600 a year of these: the small gear of a double idler in a drilling head. Take all distances from its rear end.

It turns on a fixed 15 mm post, on two drawn-cup needle bearings, 21 mm outside and 12 mm long, at up to 5,000 rpm. Thrust washers stand 28.4 mm apart, and the idler should float 0.4 mm between them.

A 64-tooth wheel, 66 mm across, sits on it from 0 to 10 mm. That wheel has a 29 mm bore with a keyway for a 4 x 4 x 8 mm key and must turn with your part; it is slid on from behind.

From 16 to 28 mm it drives an equal-speed pinion with 32 teeth, module 1, 20 degrees, 32 mm away. The mate's teeth are 0.05 mm thin, and we want about 0.1 mm of backlash. Peak torque is 15 N m. It runs in grease.

Equal speed at 32 mm centres means 32 teeth of module 1. The peak tooth force is 15/0.016 = 940 N, so I use 16MnCr5, case-hardened. The flanks aren't ground; the teeth are hobbed 0.05 mm thin, which gives 0.10 mm of backlash with the mate before hardening.

The part is 28 mm long, for the 0.4 mm float. Its rear 10 mm is a plain hub for the wheel. At 28.97 mm the hub lies below the 29.5 mm tooth root, so the hob runs out over it. The teeth fill the other 18 mm, and their ends stop the wheel.

The wheel gets 0.03 mm of play, because a tight one would close the hub on its needle bearing. The bore is ground to 20.98 mm to press in the cups. Under the keyseat only 1.5 mm of wall is left, the part's thinnest place.

The model, in CadQuery:

```python
"""Idler pinion."""

import cadquery as cq
from math import acos, cos, pi, radians, sin, tan

LEAST_PITCH, WIDEST_PITCH = 32, 96
THROW = (WIDEST_PITCH - LEAST_PITCH) / 2  # this part's axis to the mating pinion's
SLIP = 0.03
CUP_IN_STEEL = 0.02
EDGE = 0.5
ROOT_R = 0.5  # inside corners of the keyseat
IDLER_NEEDLES_D = 21
IDLER_KEY_WIDTH, IDLER_KEY_LENGTH, IDLER_KEY_IN_SHAFT = 4, 8, 2.5
MODULE, PRESSURE_ANGLE = 1, 20
PINION_TEETH = round(THROW / MODULE)
THINNING = {PINION_TEETH: 0.05}
WHEEL_W = 10
IDLER_L = 28
IDLER_HUB_D = 29


def key_place(in_shaft, shaft_d, z):
    """The floor of a keyseat, on the shaft's +x side."""
    return cq.Plane(origin=(shaft_d / 2 - in_shaft, 0, z), xDir=(0, 0, 1), normal=(1, 0, 0))


def polar(r, angle):
    return (r * cos(angle), r * sin(angle))


def gear_outline(teeth, z):
    """Involute spur teeth, one of them on +x."""
    pitch_r, angle = MODULE * teeth / 2, radians(PRESSURE_ANGLE)
    flank = []
    for height in (-1.25, -0.6, 0, 0.5, 1):
        r = pitch_r + height * MODULE
        roll = acos(min(pitch_r * cos(angle) / r, 1))
        half = (pi * MODULE / 2 - THINNING[teeth]) / (2 * pitch_r) + tan(angle) - angle - tan(roll) + roll
        flank.append((r, half))
    root_r, root_half = flank[0]
    tip_r = flank[-1][0]
    step = 2 * pi / teeth

    outline = cq.Workplane("XY", origin=(0, 0, z)).moveTo(*polar(root_r, -root_half))
    for tooth in range(teeth):
        middle = tooth * step
        behind = [polar(r, middle - half) for r, half in flank]
        ahead = [polar(r, middle + half) for r, half in reversed(flank)]
        outline = (
            outline.spline(behind[1:], includeCurrent=True)
            .threePointArc(polar(tip_r, middle), ahead[0])
            .spline(ahead[1:], includeCurrent=True)
            .threePointArc(polar(root_r, middle + step / 2), polar(root_r, middle + step - root_half))
        )
    return outline.close()


def make_key(width, length, place):
    return (
        cq.Workplane(place)
        .slot2D(length, width)
        .extrude(width)
        .faces("|X")
        .edges()
        .fillet(ROOT_R)
    )


hub_d = IDLER_HUB_D - SLIP  # a tight wheel would close the hub on its needle bearing
key = make_key(
    IDLER_KEY_WIDTH, IDLER_KEY_LENGTH, key_place(IDLER_KEY_IN_SHAFT, IDLER_HUB_D, WHEEL_W / 2)
)
pinion = (
    cq.Workplane("XY")
    .circle(hub_d / 2)
    .extrude(WHEEL_W)
    .faces("<Z")
    .edges()
    .chamfer(EDGE)
    .cut(key)
    .union(gear_outline(PINION_TEETH, WHEEL_W).extrude(IDLER_L - WHEEL_W))
    .faces(">Z")
    .workplane(origin=(0, 0, 0))
    .hole(IDLER_NEEDLES_D - CUP_IN_STEEL)
)

result = pinion
```
